- Sets how far a transformer's cover can squeeze its gasket, along one long side of the tank, and shields the rubber from sun and rain.
- Datum: the line of ten M8 cover bolts, 78 mm apart, and its middle.
- Below is a flat steel flange, reaching 11 mm outside the bolt line. Above is the flat underside of the cover.
- The cover's skirt has its inner face 13 mm outside the line and runs into the underside with a 5 mm radius.
- The rubber gasket is 8 mm thick and 10 mm wide when free, and is to be squeezed by a quarter. Its outer edge is 11 mm inside the line.
- Similar pieces on the short sides butt against this one's inner edge. They lie between 366 and 382 mm from the middle.
- Each bolt is tightened until the cover stands solid. Pressure in the tank can lift it by about 390 N a bolt.
- Outdoors; 1,000 needed a year.

Rubber alone gives a fitter no clear end to tightening. A steel bar under the bolts does: the cover comes down on it and the bolts then clamp solid metal.

The bar is 6 mm thick, because 8 mm of gasket less a quarter is 6. It is 16 mm wide, centred on the bolts. Outward, 8 mm is where the cover's flat underside ends, 13 - 5. Inward, 8 mm leaves a 3 mm gap to the gasket. The squeezed rubber widens from 10 to about 13.3 mm, or 1.7 mm a side, and so stays clear.

At 764 mm long it ends 382 mm from the middle, level with the outer edges of the short pieces. The corners are thereby closed against weather.

Ten 9 mm holes pass the M8 bolts with 1 mm of play and leave 3.5 mm of steel at each side.

The section is plain flat bar in S235, so it is sawn to length and drilled, then welded to the flange and painted.

The model, in OpenSCAD:

```openscad
// Long stop.

$fn = 96;

CLEARANCE = 9; // M8
TANK_L = 708;
RIM_T = 4;
INNER_L = TANK_L - 2 * RIM_T;
BOLT_PITCH = 78;
BOLT_OFFSET = 24;
BOLTS_LONG = 10;
STOP_W = 16; // flat bars that limit the gasket's squeeze to a quarter
STOP_T = 6;
LONG_STOP_L = INNER_L + 2 * BOLT_OFFSET + STOP_W;
eps = 0.01;

module bar(length, bolts) {
    difference() {
        translate([-length / 2, -STOP_W / 2, 0])
            cube([length, STOP_W, STOP_T]);
        for (i = [0 : bolts - 1])
            translate([(i - (bolts - 1) / 2) * BOLT_PITCH, 0, -eps])
                cylinder(d = CLEARANCE, h = STOP_T + 2 * eps);
    }
}

bar(LONG_STOP_L, BOLTS_LONG);
```
